- The rear cover of a floor-cleaning robot. It comes off, straight back, whenever the battery is serviced.
- Datum: the body's upright axis at floor level; angles from the rear.
- Outer face: cylinder of 330 mm radius, flush with side covers that begin 217.5 mm to either side of the centre line.
- Lower edge: 138 mm up. Above, a lid begins at 680.5 mm; fingers must get under its edge at the middle.
- Fixing: M5 threads in two posts, at ±35.6°, 284 and 510 mm up, seated 16 mm inside the outer face.
- Suction pipe: 38 mm diameter, runs straight back 122.5 mm to the left (seen from behind), 615 mm up, and stays in place; only its hose is pulled off first.
- Two sensors at ±19°, 210 mm up, each with two 10 mm barrels 20 mm apart.
- Splashes and knocks from trolleys.
- A hundred a year.

This face curves one way only, so it needs no vacuum and no deep form. A 4 mm ABS sheet is cut flat, then draped hot over a cylindrical form and painted. The openings are cut while the sheet is flat, square to its face.

It covers 41° to each side and ends at 679.5 mm, which leaves 1 mm to the side covers and to the lid. The top edge has a notch 90 mm wide and about 18 mm deep for the fingers that lift the lid.

The pipe decides one hole. It crosses the sheet at 22°, so a hole of 50 mm shows it an opening of about 45 mm: over 3 mm free on each side, and the panel slides off over it.

Four screws hold the panel. Behind their 14 mm holes, bonded bosses 20 mm across stand on the posts and sink the heads. The sensors look out through 11 mm holes.

The part in build123d (millimetres):

```python
"""Rear panel. Angles run from the front (-y) toward +x, so the rear is at 180 degrees, and +x is on the left seen from behind."""

import math
from build123d import *

R = 330
WALL = 4
SEAM_GAP = 1
HEM = 138
BELT = 680
PANEL_ANGLE = 41
GRIP_W, GRIP_DEEP = 90, 18  # finger notch under the lid
BOSS_H = 12
SEAT_R = R - WALL - BOSS_H
POST_ANGLE, PANEL_SCREW_Z, PANEL_SCREW_HOLE = 35.6, (284, 510), 14
PORT_PITCH = 20
PORT_D = 11
REAR_PORT_ANGLES, REAR_PORT_Z = (161, 123), 210  # at the height of a shin; this panel has the pair at the first angle, 19 degrees from the rear, and the side covers have the other
TANK_X = 122.5
INLET_Z = 615
INLET_HOLE = 50
SIDES = (1, -1)


def sin(angle):
    return math.sin(math.radians(angle))


def cos(angle):
    return math.cos(math.radians(angle))


def plan(angle, radius, centre_y=0):
    return radius * sin(angle), centre_y - radius * cos(angle)


def around(angle, radius, z):
    """On an upright cylinder, with z outward and y up."""
    return Rot(0, 0, angle) * Pos(0, -radius, z) * Rot(90, 0, 0)


def corners(angle):
    return (angle, -angle, 180 - angle, angle - 180)


POST_ANGLES = corners(POST_ANGLE)
REAR_BOSSES = [around(a, SEAT_R, z) for a in POST_ANGLES[2:] for z in PANEL_SCREW_Z]
REAR_PORTS = [around(s * a, R - WALL - 0.7, REAR_PORT_Z) for a in REAR_PORT_ANGLES for s in SIDES]


def drills(places, d, depth=20, above=None):
    """Round bars that reach from above each place down into it."""
    above = depth if above is None else above
    return [Solid.make_cylinder(d / 2, depth + above, Plane(place * Pos(0, 0, -depth))) for place in places]


def arc_band(inner, outer, first, last, centre_y=0):
    """Part of a ring, between two angles."""
    rims = [[plan(a, radius, centre_y) for a in (first, (first + last) / 2, last)] for radius in (inner, outer)]
    return Face(Wire([Edge.make_three_point_arc(*rim) for rim in rims] + [Edge.make_line(rims[0][k], rims[1][k]) for k in (0, 2)]))


def port_holes(ports):
    return drills([port * Pos(s * PORT_PITCH / 2, 0, 0) for port in ports for s in SIDES], PORT_D)


def edge_notch(angle, width, low, corner):
    """A notch in a draped panel's upper edge, with its flanks square to the sheet."""
    half = math.degrees(width / 2 / R)
    with BuildPart() as notch:
        with BuildSketch(Plane.XY.offset(low)):
            add(arc_band(R - 2 * WALL, R + WALL, angle - half, angle + half))
        extrude(amount=40)
        fillet(notch.edges().group_by(Axis.Z)[0].filter_by(GeomType.LINE), corner)
    return notch.part


with BuildPart() as panel:
    with BuildSketch(Plane.XY.offset(HEM)):
        add(arc_band(R - WALL, R, 180 - PANEL_ANGLE, 180 + PANEL_ANGLE))
    extrude(amount=BELT - SEAM_GAP / 2 - HEM)
    add(drills(REAR_BOSSES, PANEL_SCREW_HOLE) + port_holes(REAR_PORTS[:2]), mode=Mode.SUBTRACT)
    add(drills([around(180 - math.degrees(math.asin(TANK_X / (R - WALL / 2))), R, INLET_Z)], INLET_HOLE), mode=Mode.SUBTRACT)
    add(edge_notch(180, GRIP_W, BELT - GRIP_DEEP, 12), mode=Mode.SUBTRACT)

result = panel.part
```
